On each side of a carrier's welded steel chassis, the seat of a suspension rocker stands on the base plate outside the side wall and tries to bend the plate up. This part stiffens the plate just ahead of that seat and closes the wheel's well. x runs aft from the wheel axle, y outward from the centre line, z up from the floor (mm).

- Base plate: 7.9 thick, top at z 27.9. Side wall: outer face at y 144.5.
- The seat begins at x 115.5 and pushes up with as much as 4 kN. As the wheel sits further out, this acts at y 240.
- The wheel is 150 across and lies at y 251 to 291. Close the space behind it up to about z 150.
- The rocker's plates pass overhead at y 188 to 228, with their lower edge at z 54, and dip by 2.3.
- Wheel trim begins at y 295.
- A tab that holds the body's skirt is screwed down on the base plate at x 110 to 170, y 274 to 302.
- 600 a year, in dry stores.

One flat plate can do both jobs if it stands across the vehicle. I cut it by laser from 9.53 mm S355 and weld it to base plate and side wall. It stands at x 99 to 108.5, only 1.5 ahead of the skirt's tab, so from y 270 outward it is welded on its front face alone.

The moment is greatest at the wall: 4 kN x 95.5 mm = 382 N m. The rib is 56 high there, which gives 77 N/mm² even without the plate's help. It falls to 18 within 40 mm, as the rocker passes above; 4.6 mm stay free when the rocker dips. At the start of this low part the moment is 222 N m. With a 100 mm strip of the base plate as its flange, the stress is about 135 N/mm². A radius of 30 eases the change of height.

At y 254 the plate turns up to z 150 and forms the wall of the well. It ends at y 292, 3 short of the trim. Its free corners have R6.

The part in CadQuery (millimetres):

```python
"""Outrigger rib. Stiffens the base plate before a rocker's seat; its outer end stands up as the wall of the wheel's well.
Drawn flat: x runs outward from the side wall's outer face, y up from the base plate's top."""

import cadquery as cq

T8 = 7.94
T10 = 9.53
CLEARANCE = 20
FLOOR = CLEARANCE + T8
WALL_Y = 135
OUTRIGGER_H = (18, 56)
RIB_RISE = 40
RIB_BLEND = 30
WELL_Y, WELL_TOP = (254, 292), 150  # the wall behind each wheel

(near, far), top = (y - WALL_Y - T10 for y in WELL_Y), WELL_TOP - FLOOR
low, root = OUTRIGGER_H

rib = (
    cq.Workplane("XY")
    .polyline([(0, 0), (far, 0), (far, top), (near, top), (near, low), (RIB_RISE, low), (0, root)])
    .close()
    .extrude(T10)
)
# the upright's two top corners and its inner foot
rib = (
    rib.edges("|Z")
    .edges(cq.selectors.BoxSelector((near - 1, low - 1, -1), (far + 1, top + 1, T10 + 1)))
    .fillet(6)
)
# the bend where the slope meets the low arm
rib = rib.edges("|Z").edges(cq.selectors.NearestToPointSelector((RIB_RISE, low, T10 / 2))).fillet(RIB_BLEND)

result = rib
```
